Design a layer that keeps a strapped battery from creeping on its tray. The tray is upside down, with the battery hanging beneath it.

From the tray's centre, the flat face is 105 mm long between two end lips and 36 mm wide. Two windows, 22 x 16 mm, are centred 26 mm either side of the middle. Four round ears of 5.5 mm radius widen the face at 45 mm lengthways and 20 mm sideways, and a screw head, 5.7 mm across and 1.65 mm high, stands at the centre of each. The battery is 36 mm wide and must not rest on them.

A rebound can press the 285 g battery against the tray with 140 N. The battery is changed after every match, while this layer stays on the tray. 3,000 a year.

Grip and a little cushioning call for rubber, and a flat shape can be blanked from sheet on a steel-rule die. Adhesive holds it to the tray, so it stays there when the battery comes out.

The thickness follows from the screw heads. They stand 1.65 mm high and reach just under the battery's edges, so 2 mm of rubber holds the battery off them. At 76 x 28 mm the pad ends about 4 mm short of the heads lengthways and 3 mm short sideways.

Where it spans the windows the tray gives no backing, which leaves about 1,440 mm2 in contact. The 140 N rebound then presses with 0.1 MPa, which squeezes the rubber very little. Corners of 3 mm radius are less likely to peel when a battery is dragged across.

The part in OpenSCAD (millimetres):

```openscad
// Tray pad.

$fn = 96;

length = 76;
width = 28;
thickness = 2;
corner = 3;

linear_extrude(thickness)
    offset(r = corner)
        square([length - 2 * corner, width - 2 * corner], center = true);
```
